A child's fingertip pulls a ring, and this piece carries the pull to the left finger of a toy hand, 50,000 times over for each of 50,000 hands a year. Take the ring's bar as datum: 3.6 mm thick, with 8.2 mm free between its ears. It must snap in by hand and swing freely. The finger's slide has an upright peg of 3.5 mm, 76.8 mm ahead and 6.5 mm to the left. The pull is 25 mm straight back, but the peg's path slants, so it drifts 2.4 mm to the right on the way. The cover has a slot 8.1 mm wide over the rear part, which ends 35.7 mm ahead of the bar at rest; further forward the room is 4 mm high, level with the bar. The worst pull is 50 N. No grease is allowed.

Acetal suits both ends: it slides dry and its hook can spring. The strap is injection moulded, parted on its middle plane, with the ring's bore and the peg's slot in the line of draw.

The bar is 7.8 by 3.6 mm, which leaves play in the cover's slot and under its top. At the rear an 8.2 mm hook has a 3.8 mm bore and a slanted mouth of 3.2 mm, so the ring's 3.6 mm bar has to spread it by 0.4 mm.

At the front a short arm reaches left to the peg. Its slot runs across the strap, 3.75 mm wide and open at the end, so the peg can drift. The tine ahead of the peg takes the pull and is the thicker, 3.4 mm against 1.8. With the peg 4.6 mm out from the slot's end it sees 50 x 4.6 / (3.6 x 3.4^2 / 6) = 33 MPa, about half of acetal's yield.

The part in FreeCAD (millimetres):

```python
"""Left strap."""

import math
import FreeCAD as App
import Part
from FreeCAD import Vector

DRAFT = 0.6
PLAY, SNUG = 0.2, 0.05  # clearances of what runs, and of what is only trapped
KNUCKLE_PITCH, KNUCKLE_Y, KNUCKLE_SETBACK, SPLAY = 48, 237.5, 5, 5.5
HINGE_Z = 13
KNUCKLE_LENGTH = 26.5
PULL = 25  # curls the hinges by 63, 83 and 57 degrees
SLIDE_PEG_Y = -58.8
SLIDE_PEG_D = 3.5
STRAP_W = 7.8
STRAP_T = 3.6
STRAP_Z = 27.4
SLOT_FRONT = 159.2
STRAPS = [(-38.4, 123.5, 16.5), (-11.8, 129.8, 14.2), (15, 129.8, 14.2)]  # x and y of the ring's bar, and how far ahead the crest lies
STRAP_CREST, ARM_W, ARM_AHEAD, ARM_PAST = 3.2, 9, 5.3, 2.6  # the front tine, which pulls the peg, is the thicker
STRAP_NOSE = 2.5  # how far the right strap runs on ahead of its arm
HOOK_NECK = [(2.4, 0.2), (1, -3.9), (3.8, -3.3)]
HOOK_D, HOOK_MOUTH, HOOK_ANGLE = 8.2, 3.2, 62  # the ring's bar spreads the mouth by 0.4, under 30 N
RING_BAR = 3.6
SIDE = App.Placement(Vector(), App.Rotation(Vector(0, 1, 0), Vector(0, 0, 1), Vector(1, 0, 0)))  # x along y, normal +x


def slope(angle):
    return math.tan(math.radians(angle))


def pos(x, y, z):
    return App.Placement(Vector(x, y, z), App.Rotation())


def box(u0, u1, v0, v1):
    return [(u0, v0), (u1, v0), (u1, v1), (u0, v1)]


def grown(points, by):
    """The outline with every side moved outward."""
    corners = [Vector(u, v, 0) for u, v in points]
    turn = math.copysign(1, sum(a.cross(b).z for a, b in zip(corners, corners[1:] + corners[:1])))
    out = []
    for k, corner in enumerate(corners):
        into = (corner - corners[k - 1]).normalize()
        onward = (corners[(k + 1) % len(corners)] - corner).normalize()
        new = corner + Vector(into.y + onward.y, -into.x - onward.x, 0) * (turn * by / (1 + into.dot(onward)))
        out.append((new.x, new.y))
    return out


def polygon_face(corners):
    return Part.Face(Part.makePolygon(corners + corners[:1]))


def pad(plane, points, start, end, draft=DRAFT):
    """An outline drawn out along the plane's normal. It narrows from start to end, or widens with a negative draft."""
    near = [plane.multVec(Vector(u, v, start)) for u, v in points]
    far = [plane.multVec(Vector(u, v, end)) for u, v in grown(points, -abs(end - start) * slope(draft))]
    faces = [polygon_face(near), polygon_face(far)]
    for i in range(len(near)):
        faces.append(polygon_face([near[i - 1], near[i], far[i], far[i - 1]]))
    return Part.makeSolid(Part.Shell(faces))


def post(plane, d, length, draft=DRAFT):
    """A round boss, peg or hole, drafted like a pad."""
    cone = Part.makeCone(d / 2, d / 2 - length * slope(draft), length)
    cone.Placement = plane
    return cone


def bore(plane, d, length, draft=0.5):
    """A cored hole, d across at its start and widening along its length."""
    return post(plane, d, length, -draft)


FINGERS = [pos(side * KNUCKLE_PITCH, KNUCKLE_Y - abs(side) * KNUCKLE_SETBACK, HINGE_Z)
           * App.Placement(Vector(), App.Rotation(Vector(0, 0, 1), -side * SPLAY))
           * pos(0, KNUCKLE_LENGTH, 0) for side in (-1, 0, 1)]
STRAP_PLACES = [pos(x, y, STRAP_Z) for x, y, _ in STRAPS]


def peg_in_strap(k):
    """Where the peg of slide k stands, seen from the ring's bar: at rest and at full pull."""
    return [(STRAP_PLACES[k].inverse() * FINGERS[k] * pos(0, SLIDE_PEG_Y - pull, 0)).Base
            for pull in (0, PULL / math.cos(math.radians(SPLAY)))]


def strap_nose(k):
    """How far strap k reaches ahead of its ring's bar. The right one, whose arm is long, has a longer guide."""
    return peg_in_strap(k)[0].y + ARM_AHEAD + STRAP_NOSE * (k == 2)


def strap_bar(length, level, crest, rise, flat_from):
    """A strap from its hook at the origin, over its crest, to the flat run whose middle lies at level."""
    top, bottom = level + STRAP_T / 2, level - STRAP_T / 2
    side = [(length, top), (flat_from, top), (crest, top + rise), *HOOK_NECK,
            (crest + 0.3, bottom + rise - 0.1), (flat_from - 0.3, bottom), (length, bottom)]
    hook = App.Placement(Vector(), App.Rotation(Vector(1, 0, 0), HOOK_ANGLE)) * SIDE  # x out through the mouth
    half = pad(SIDE, side, 0, STRAP_W / 2)
    half = half.fuse(post(hook, HOOK_D, STRAP_W / 2)).removeSplitter()
    half = half.cut(bore(hook, RING_BAR + PLAY, STRAP_W / 2))
    mouth = [(0, -HOOK_MOUTH / 2), (2.4, -HOOK_MOUTH / 2), (6, -HOOK_MOUTH),
             (6, HOOK_MOUTH), (2.4, HOOK_MOUTH / 2), (0, HOOK_MOUTH / 2)]
    half = half.cut(pad(hook, mouth, 0, STRAP_W / 2, -DRAFT))
    return half.fuse(half.mirror(Vector(0, 0, 0), Vector(1, 0, 0))).removeSplitter()


k = 0

_, y, crest = STRAPS[k]
at_rest, pulled = peg_in_strap(k)
way = math.copysign(1, at_rest.x)
reach = [abs(at_rest.x), abs(pulled.x)]
slot = (SLIDE_PEG_D + PLAY + SNUG) / 2

strap = strap_bar(strap_nose(k), 0, crest, STRAP_CREST, SLOT_FRONT - y - 0.4)
end = way * (max(reach) + ARM_PAST)
arm = pad(SIDE, box(at_rest.y + ARM_AHEAD - ARM_W, at_rest.y + ARM_AHEAD, -STRAP_T / 2, STRAP_T / 2), 0, end)
strap = strap.fuse(arm).removeSplitter()
strap = strap.cut(pad(SIDE, box(at_rest.y - slot, at_rest.y + slot, -STRAP_T, STRAP_T),
                      way * (min(reach) - SLIDE_PEG_D / 2 - 0.4), end, -0.5))

result = strap.removeSplitter()
Part.show(result)
```
